A range hood's grease filter is released by a sliding finger pull in its mesh. This part is the pull's outer surround, on the underside. Positions are from the filter's centre (x towards the latch edge) and underside.

- Mesh pack: from 0.6 to 4.2 mm up, with an opening from x 105.5 to 145.5, 59 mm wide.
- Frame: a rim on the underside, whose inner edge is at x 149.
- Latch case above: clamps the mesh from the other side by two 2.9 mm screws at (126, ±26); its inner roof is 13.2 mm up.
- Finger pocket in the slider: x 124 to 143 and 32 mm wide, moving 5.5 mm towards the centre. It must stay open to the finger throughout.
- A 6 mm spring lies along the centreline from x 106, its axis 6.1 mm up, and must not sag.
- Load: 5 N, half the greasy filter's weight, passed to the frame.
- Washed often.
- 30,000 a year.

Washing and two self-tapping screws point to a tough moulding, so the plate is PA6. It is 48 x 88 mm and 1.8 mm thick, larger than the mesh opening all round, so that it can clamp the mesh against the case.

Towards the latch edge the upper 0.6 mm is cut away and the remaining 1.2 mm runs 3 mm under the frame's rim. The filter's weight on that side then rests on the plate's edge instead of pulling on thin mesh.

The window runs from x 118 to 143 and is 32 mm wide. That covers the pocket at both ends of its stroke, with 0.5 mm to spare at the inner end. Two posts rise through the mesh opening to the case's roof, so the screws close on a solid stop and do not crush the mesh. A low rib on the centreline ends 0.1 mm below the spring and keeps it from sagging.

The model, in CadQuery:

```python
"""Latch plate. Its right edge laps under the frame's rim, and so carries that side of the frame. Its window follows the finger over the whole stroke."""

from math import radians, tan
import cadquery as cq

THIN = 0.6
DRAFT, LEAST_DRAFT = 1, 0.6  # degrees
WALL = 2  # of the small mouldings
SMALL_PILOT = 2.3
FILTER_W = 320
FILTER_RIM = 11
LATCH_X0, LATCH_X1, LATCH_W, LATCH_PROUD = 104, 152, 88, 1.2
SLIDER_X0, SLIDER_X1, SLIDER_W, SLIDER_TOP, SLIDER_TAIL = 122, 145, 36, 13, 5
BOLT_TRAVEL = 5.5
CASE_ROOF = SLIDER_TOP + 0.2
LATCH_SCREWS = [(126, -26), (126, 26)]
SPRING_D = 6
SPRING_Z = 6.1
LATCH_STOP = SLIDER_X0 - SLIDER_TAIL - BOLT_TRAVEL
LEAN, SLIGHT = tan(radians(DRAFT)), tan(radians(LEAST_DRAFT))


def block(xs, ys, zs):
    size = [abs(b - a) for a, b in (xs, ys, zs)]
    return cq.Workplane("XY", origin=(min(xs), min(ys), min(zs))).box(*size, centered=False)


def boss(d, height):
    return cq.Solid.makeCone(d / 2 + height * LEAN, d / 2, height)


def cored(d, depth):
    """A moulded hole on z = 0, drafted about its mean diameter."""
    return cq.Solid.makeCone((d - depth * SLIGHT) / 2, (d + depth * SLIGHT) / 2, depth)


left, right = SLIDER_X0 + WALL - BOLT_TRAVEL - 0.5, SLIDER_X1 - WALL
window_y = SLIDER_W / 2 - WALL
window = block((left, right), (-window_y, window_y), (-LATCH_PROUD, THIN)).edges("|Z").fillet(3)

screws = cq.Workplane("XY", origin=(0, 0, THIN)).pushPoints(LATCH_SCREWS)
bosses = screws.eachpoint(lambda loc: boss(6.2, CASE_ROOF - THIN).moved(loc), True)
pilots = screws.eachpoint(lambda loc: cored(SMALL_PILOT, CASE_ROOF - THIN).moved(loc), True)

plate = (
    block((LATCH_X0, LATCH_X1), (-LATCH_W / 2, LATCH_W / 2), (-LATCH_PROUD, THIN))
    .edges("|Z")
    .fillet(3)
    .cut(window)
    .cut(block((FILTER_W / 2 - FILTER_RIM - 0.5, LATCH_X1), (-LATCH_W, LATCH_W), (0, THIN)))
    .union(block((LATCH_X0 + WALL + 0.5, LATCH_STOP - 0.5), (-0.6, 0.6), (THIN, SPRING_Z - SPRING_D / 2 - 0.1)))  # under the spring
    .union(bosses)
    .cut(pilots)
)

result = plate
```
